A right prosthetic hand wears a skin-coloured glove that looks like an adult's hand and covers the mechanism. It is pulled on from the fingertips and changed when worn.

- Four rigid metal fingers, 9 mm wide at 17.9 mm pitch, turn together through 44 degrees. They reach 99, 103, 94 and 78 mm from their pivot, index to little finger.
- The thumb, 17 mm wide and reaching 76 mm from its pivot, turns 26 degrees the other way. Its parallel pivot lies 47 mm toward the palm and 22.5 mm toward the wrist from the fingers' pivot.
- A nylon liner fills the palm between 12.5 and 68.5 mm on the wrist side of the fingers' pivot.
- The pads pinch with 60 N.
- The glove should resist the motor as little as possible.
- There is money for one mould. 200 a year.

The glove must stretch over knuckles and thumb web at every grip, so I choose silicone, and thin: 1.5 mm over the palm and the digits' roots. The cuff has 2 mm, because it is pulled hardest when the glove goes on.

It is moulded with the fingers 26 degrees from shut, within their travel, so the skin is stretched less at either end than if it were made fully open or shut.

The outer part of each digit is solid round a socket for its metal, with 0.4 mm of play. That fills out the narrow metal to a natural finger, cushions the pads and keeps the tips from twisting under 60 N.

One mould does it all. The silicone is pressed round a hand-shaped core with a blade for each socket. The halves part along the middle of the fingers, two slides form the span between thumb and fingers, and the core is drawn out through the cuff. The flash is trimmed. Nails are moulded in.

The part in build123d (millimetres):

```python
"""Glove for a right hand, in one piece; it is built as a left one and mirrored at the end.

z runs from the wrist to the fingertips and x toward the palm. The fingers' pivot lies along y at x = -21, z = 94.5.
"""

import math
from collections import Counter
from typing import NamedTuple
from build123d import *

PIVOT_BUSH = (6, 8, 4, 12, 1)
BUSH_FLANGE_T = PIVOT_BUSH[4]
END_PLAY = 0.1
FINGER_AXIS, THUMB_AXIS = (-21, 94.5), (26, 72)
FINGER_ANGLE, THUMB_ANGLE = 40, 65  # of each digit's own x, from the palm direction, with the tips nearly shut
NEAR_Y = -27
FAR_Y = 20
FINGER_W, HUB_R, EDGE_R = 9, 6.5, 1
THUMB_W = 17  # its pad faces 4 of the index and 4 of the middle finger
INDEX_Y = NEAR_Y + BUSH_FLANGE_T + END_PLAY + FINGER_W / 2
FINGER_PITCH = (FAR_Y - BUSH_FLANGE_T - END_PLAY - FINGER_W / 2 - INDEX_Y) / 2
GRIP_FACE = [(88, -3, 6), (69.5, 6.5, 6), (34, 5, 12)]  # index and middle finger share it, and the slope of their pads
FINGERS = {  # corners from the back of the root, round the tip, to the front of the root
    "Index": [(31, 18, 6), (71, 18.5, 8), (100.5, -0.5, 2.5), (97, -4.5, 3), *GRIP_FACE],
    "Middle": [(31, 18, 6), (74.5, 19.5, 8), (104.5, 1, 2.5), (100, -5, 3), *GRIP_FACE],
    "Ring": [(30, 18.5, 6), (67.5, 20.5, 8), (94.5, 8, 2.5), (92, 3.5, 3), (85.5, 3, 6), (66.5, 6.4, 6), GRIP_FACE[-1]],
    "Little": [(29, 17, 6), (55.5, 20, 8), (78, 13.5, 2.5), (76, 8.5, 3), (70.5, 7.5, 6), (55, 9.5, 6), (31, 6, 12)],
}
FINGER_Y = {name: INDEX_Y + k * FINGER_PITCH for k, name in enumerate(FINGERS)}
THUMB = [(27, -3, 10), (54.5, -2.5, 12), (72.5, 2.5, 3), (78.5, -3, 2.5), (53, -11.5, 10), (22, -13, 12)]
CRANK_R, CRANK_ANGLE = 11, -143
THUMB_CRANK_R = 14.7
THUMB_CRANK_ANGLE = 110
GLOVE_OPEN, CUFF_WALL, CUFF_SLANT, CUFF_HEM, GLOVE_CROWN = 20, 2, 0.06, 2, 4
GLOVE_WALL, LINED_SECTIONS, SLEEVE_PLAY = 1.5, 3, 0.4  # beyond those sections each digit is solid, round a socket for its metal
GLOVE_PALM = [  # z of the back, z of the palm, y and x of the back on the thumb side and the little-finger side, x of the palm in eight lanes
    (21, 15, -41, 29, -29, -29, (9, 14, 16, 17, 18, 17, 17, 12)),
    (36, 38, -41, 32, -25, -21, (6, 14, 19, 21, 19, 17, 17, 13)),
    (58, 55, -37, 35, -27, -19, (14, 26, 33, 33, 26, 20, 19, 13)),
    (77, 71, -39, 44, -37, -22, (27, 37, 41, 44, 31, 18, 17, 10)),
    (94, 95, -38, 45, -43, -34, (19, 24, 22, 21, 18, 16, 13, 4)),
    (112, 112, -35, 43, -34, -28, (-4, 2, 2, 3, 4, 4, 0, -3)),
]
GLOVE_LANES = (0.04, 0.18, 0.31, 0.44, 0.56, 0.69, 0.82, 0.96)
CUFF = 2 * len(GLOVE_LANES) + 2  # points in a ring
GLOVE_DIGITS = {  # middle of each section in the digit's own x and y, its shift toward the little finger, width, depth
    "Index": [(35, 13, -1, 15, 24), (50, 14, -1, 18, 23), (70, 12, -2, 19, 24), (87, 1, -3, 20, 22), (101, -8, -3, 19, 20), (106, -14, -5, 11, 9)],
    "Middle": [(38, 13, 0, 14, 24), (52, 14, 0, 16, 22), (73, 14, 0, 17, 21), (89, 3, -1, 17, 20), (103, -3, -1, 18, 18), (108, -7, -2, 10, 9)],
    "Ring": [(35, 12, 0, 14, 24), (51, 13, 0, 16, 21), (69, 15, 0, 16, 22), (82, 10, 0, 18, 19), (93, 7, 1, 17, 16), (98, 5, 1, 9, 7)],
    "Little": [(31, 10, 1, 16, 23), (43, 13, 1, 17, 20), (56, 15, 1, 17, 20), (66, 13, 1, 17, 19), (77, 11, 1, 16, 16), (81, 11, 1, 10, 8)],
    "Thumb": [(24, -7, -5, 33, 34), (40, -8, 0, 22, 23), (55, -8, 0, 22, 22), (68, -2, 0, 22, 21), (80, 2, 0, 21, 18), (86, 1, 1, 11, 8)],
}
NAIL_SIZE, NAIL_FOLD, NAIL_RISE, NAIL_EDGE = 0.85, 0.6, 0.5, 2.5  # its share of the last segment's back; how far it is sunk, raised and stands over the tip
FINGER_RING = ((-0.9, -1.04), (0.9, -1.04), (1.05, 0), (0.9, 1.04), (-0.9, 1.04), (-1.05, 0))  # across, toward the nail
THUMB_RING = ((-0.92, 0.78), (-0.36, 1.03), (0.36, 1.03), (0.92, 0.78), (1.04, 0), (0.92, -0.78), (0.36, -1.03), (-0.36, -1.03), (-0.92, -0.78), (-1.04, 0))


class Hand(NamedTuple):
    name: str
    side: int
    place: Location
    opened: float  # degrees of the fingers


def polar(r, angle, centre=(0, 0)):
    return centre[0] + r * math.cos(math.radians(angle)), centre[1] + r * math.sin(math.radians(angle))


def bearing(a, b):
    return math.degrees(math.atan2(b[1] - a[1], b[0] - a[0]))


def tangent(point, r, way, centre=(0, 0)):
    """Where a line from the point touches the circle; way = 1 on its left, seen from the centre."""
    return polar(r, bearing(centre, point) + way * math.degrees(math.acos(r / math.dist(centre, point))), centre)


def crank_pin(opened):
    return polar(CRANK_R, CRANK_ANGLE + opened, FINGER_AXIS)


LINK_L = round(math.dist(crank_pin(0), polar(THUMB_CRANK_R, THUMB_CRANK_ANGLE, THUMB_AXIS)), 1)


def thumb_turn(opened):
    """How far the link has turned the thumb; negative as it opens."""
    span = math.dist(THUMB_AXIS, crank_pin(opened))
    inside = math.degrees(math.acos((span**2 + THUMB_CRANK_R**2 - LINK_L**2) / (2 * span * THUMB_CRANK_R)))
    return bearing(THUMB_AXIS, crank_pin(opened)) - inside - THUMB_CRANK_ANGLE


THUMB_Y = INDEX_Y + FINGER_PITCH / 2


def rounded(corners):
    """A face from corners (x, y, radius)."""
    with BuildSketch(mode=Mode.PRIVATE) as sketch:
        with BuildLine():
            Polyline([c[:2] for c in corners], close=True)
        make_face()
        for x, y, r in corners:
            if r:
                fillet(sketch.vertices().sort_by_distance((x, y, 0))[0], r)
    return sketch.sketch_local


def digit_corners(corners):
    return [(*tangent(corners[0][:2], HUB_R, 1), 0), *corners, (*tangent(corners[-1][:2], HUB_R, -1), 0)]


def digit_outline(corners):
    with BuildSketch(mode=Mode.PRIVATE) as sketch:
        add(rounded(digit_corners(corners)))
        Circle(HUB_R)
    return sketch.sketch_local


def palm_ring(z_back, z_palm, y0, y1, back0, back1, palm, slant=0):
    """Eighteen cage points: across the palm from the thumb side, round the edge, and home across the back."""
    ys = [y0 + (y1 - y0) * lane for lane in GLOVE_LANES]
    backs = [back0 + (back1 - back0) * lane + GLOVE_CROWN * (2 * lane - 1) ** 4 for lane in GLOVE_LANES]
    front, rear = [(x, y, z_palm) for x, y in zip(palm, ys)], [(x, y, z_back) for x, y in zip(backs, ys)]
    near, far = (((palm[k] + backs[k]) / 2, y, (z_back + z_palm) / 2) for k, y in ((0, y0), (-1, y1)))
    return [Vector(x, y, z - slant * y) for x, y, z in (*front, far, *rear[::-1], near)]


def digit_frames(name):
    """Middle, way to the nail, width and depth of each section of a digit."""
    rows, thumb = GLOVE_DIGITS[name], name == "Thumb"
    pivot, y, angle = (THUMB_AXIS, THUMB_Y, THUMB_ANGLE + thumb_turn(GLOVE_OPEN)) if thumb else (FINGER_AXIS, FINGER_Y[name], FINGER_ANGLE + GLOVE_OPEN)
    frames = []
    for k, (u, v, shift, width, depth) in enumerate(rows):
        x, z = polar(math.hypot(u, v), angle + bearing((0, 0), (u, v)), pivot)
        nail_x, nail_z = polar(1, angle + bearing(rows[max(k - 1, 0)], rows[min(k + 1, len(rows) - 1)]) + (-90 if thumb else 90))
        frames.append((Vector(x, y + shift, z), Vector(nail_x, 0, nail_z), width, depth))
    return frames


def glove_cage(count=None):
    """Points and quads of the skin, up to so many sections of each digit, and each digit's last three rings. The first eighteen points are the open cuff."""
    points, quads, tips = [], [], {}

    def ring(new):
        points.extend(new)
        return list(range(len(points) - len(new), len(points)))

    def band(low, high, skip=()):
        quads.extend((low[k], low[(k + 1) % len(low)], high[(k + 1) % len(low)], high[k]) for k in range(len(low)) if k not in skip)

    def grow(root, rings):
        for low, high in zip([root, *rings], rings):
            band(low, high)
        tip = rings[-1][-1:] + rings[-1][:-1] if len(root) == len(THUMB_RING) else rings[-1]
        quads.extend((tip[k], tip[k + 1], tip[-k - 2], tip[-k - 1]) for k in range(len(tip) // 2 - 1))

    def sections(name, shape):
        rings = [ring([middle + Vector(0, a * width / 2, 0) + nail * (b * depth / 2) for a, b in shape]) for middle, nail, width, depth in digit_frames(name)[:count]]
        tips[name] = [[k for k, (_, b) in zip(r, shape) if b > 0] for r in rings[-3:]]
        return rings

    cuff = GLOVE_PALM[0]
    palm = [ring(palm_ring(cuff[0] + rise, cuff[1] + rise, *cuff[2:], CUFF_SLANT)) for rise in (0, CUFF_HEM)] + [ring(palm_ring(*row)) for row in GLOVE_PALM[1:]]
    fingers = [sections(name, FINGER_RING) for name in FINGERS]
    roots = [finger[0] for finger in fingers]
    palm.append([k for r in roots for k in r[:2]] + [roots[-1][2]] + [k for r in roots[::-1] for k in r[3:5]] + [roots[0][5]])
    for level, (low, high) in enumerate(zip(palm, palm[1:])):
        band(low, high, (0, 1, 2) if level in (3, 4) else ())  # the thumb grows out of three lanes
    for a, b in zip(roots, roots[1:]):
        quads.extend([(a[1], b[0], b[5], a[2]), (a[2], b[5], b[4], a[3])])  # the web between two fingers
    for finger in fingers:
        grow(finger[0], finger[1:])
    grow([*palm[3][:4], palm[4][3], *palm[5][3::-1], palm[4][0]], sections("Thumb", THUMB_RING))
    return points, quads, tips


def add_nail(points, quads, name, rows):
    """Sinks the back of a digit's last segment to form the nail's fold, and raises the nail inside it."""
    (base, out, *_), (tip, *_) = digit_frames(name)[-2:]
    bed = {k for row in rows for k in row}
    patch = [quad for quad in quads if bed.issuperset(quad)]
    middle = sum((points[k] for k in rows[1]), Vector()) / len(rows[1])
    sunk = {k: middle + (points[k] - middle) * (NAIL_SIZE - 0.1 * (k in rows[0])) - out * NAIL_FOLD for k in bed}
    raised = {k: p + out * NAIL_RISE + ((tip - base).normalized() + out * 0.8) * (NAIL_EDGE * (k in rows[-1])) for k, p in sunk.items()}
    quads[:] = [quad for quad in quads if quad not in patch]
    sides = {(quad[k - 1], quad[k]) for quad in patch for k in range(4)}
    last = {k: k for k in bed}
    for level in (sunk, raised):
        new = {k: len(points) + n for n, k in enumerate(level)}
        points.extend(level.values())
        quads.extend((last[a], last[b], new[b], new[a]) for a, b in sorted(sides) if (b, a) not in sides)
        last = new
    quads.extend(tuple(last[k] for k in quad) for quad in patch)


def skin_points(points, quads):
    """The Catmull-Clark surface of a cage, as Bezier points: inside each quad by corner, and at the corners."""
    valence = Counter(k for quad in quads for k in quad)
    inner, corner = {}, {k: 0 * points[k] for k in valence}
    for quad in quads:
        for turn in range(4):
            a, b, c, d = quad[turn:] + quad[:turn]
            inner[a, b] = (points[a] * valence[a] + (points[b] + points[d]) * 2 + points[c]) / (valence[a] + 5)
            corner[a] += inner[a, b] / valence[a]
    return inner, corner


def skin_patches(points, quads):
    """Four by four Bezier points for each quad of a closed cage."""
    inner, corner = skin_points(points, quads)
    before = {(quad[k], quad[k - 1]): inner[quad[k], quad[(k + 1) % 4]] for quad in quads for k in range(4)}
    edge = {key: (inner[key] + before[key]) / 2 for key in inner}
    return [[[corner[a], edge[a, d], edge[d, a], corner[d]], [edge[a, b], inner[a, b], inner[d, a], edge[d, c]],
             [edge[b, a], inner[b, c], inner[c, d], edge[c, d]], [corner[b], edge[b, c], edge[c, b], corner[c]]] for a, b, c, d in quads]


def lining_cage(deeper=0):
    """The cage of the glove's inside, or of a face so much further in."""
    points, quads, _ = glove_cage(LINED_SECTIONS)
    normals = [Vector()] * len(points)
    for a, b, c, d in quads:
        for k in (a, b, c, d):
            normals[k] = normals[k] + (points[c] - points[a]).cross(points[d] - points[b]).normalized()
    inward = [n.normalized() * -(deeper + (CUFF_WALL if k < 2 * CUFF else GLOVE_WALL)) if n.length else n for k, n in enumerate(normals)]
    smoothed = skin_points(inward, quads)[1]  # smoothing thins the wall where the skin curves; this gives it back
    return [p + step + (step - smoothed[k] if k in smoothed and k >= CUFF else Vector()) for k, (p, step) in enumerate(zip(points, inward))], quads


def glove_shell():
    """The skin with its nails, joined to the lining round the cuff."""
    (points, quads, tips), (lining, lining_quads) = glove_cage(), lining_cage()
    count = len(points)
    rim = [((k + 1) % CUFF, k, k + count, (k + 1) % CUFF + count) for k in range(CUFF)]
    points, quads = points + lining, quads + rim + [tuple(k + count for k in quad[::-1]) for quad in lining_quads]
    for name, rows in tips.items():
        add_nail(points, quads, name, rows)
    return points, quads


def smooth_solid(points, quads):
    return Solid(Shell([Face.make_bezier_surface(patch) for patch in skin_patches(points, quads)]))


def digit_socket(corners, width):
    with BuildPart(mode=Mode.PRIVATE) as room:
        with BuildSketch():
            add(digit_outline(corners))
            offset(amount=SLEEVE_PLAY)
        extrude(amount=width / 2 + SLEEVE_PLAY, both=True)
        fillet(room.faces().filter_by(Plane.XY).edges(), EDGE_R)
    return room.part


def flat(hand, pivot, y, turn=0):
    """For a piece drawn in the plane of the hand's x and z."""
    return hand.place * Pos(pivot[0], hand.side * y, pivot[1]) * Rot(90, 0, 0) * Rot(0, 0, turn)


def on_shaft(hand, y):
    return flat(hand, FINGER_AXIS, y, FINGER_ANGLE + hand.opened)


def on_thumb(hand):
    return flat(hand, THUMB_AXIS, THUMB_Y, THUMB_ANGLE + thumb_turn(hand.opened))


moulded = Hand("left", 1, Location(), GLOVE_OPEN)
with BuildPart() as glove:
    add(smooth_solid(*glove_shell()))
    for name, corners in FINGERS.items():
        add(on_shaft(moulded, FINGER_Y[name]) * digit_socket(corners, FINGER_W), mode=Mode.SUBTRACT)
    add(on_thumb(moulded) * digit_socket(THUMB, THUMB_W), mode=Mode.SUBTRACT)
    mirror(about=Plane.XZ, mode=Mode.REPLACE)

result = glove.part
```
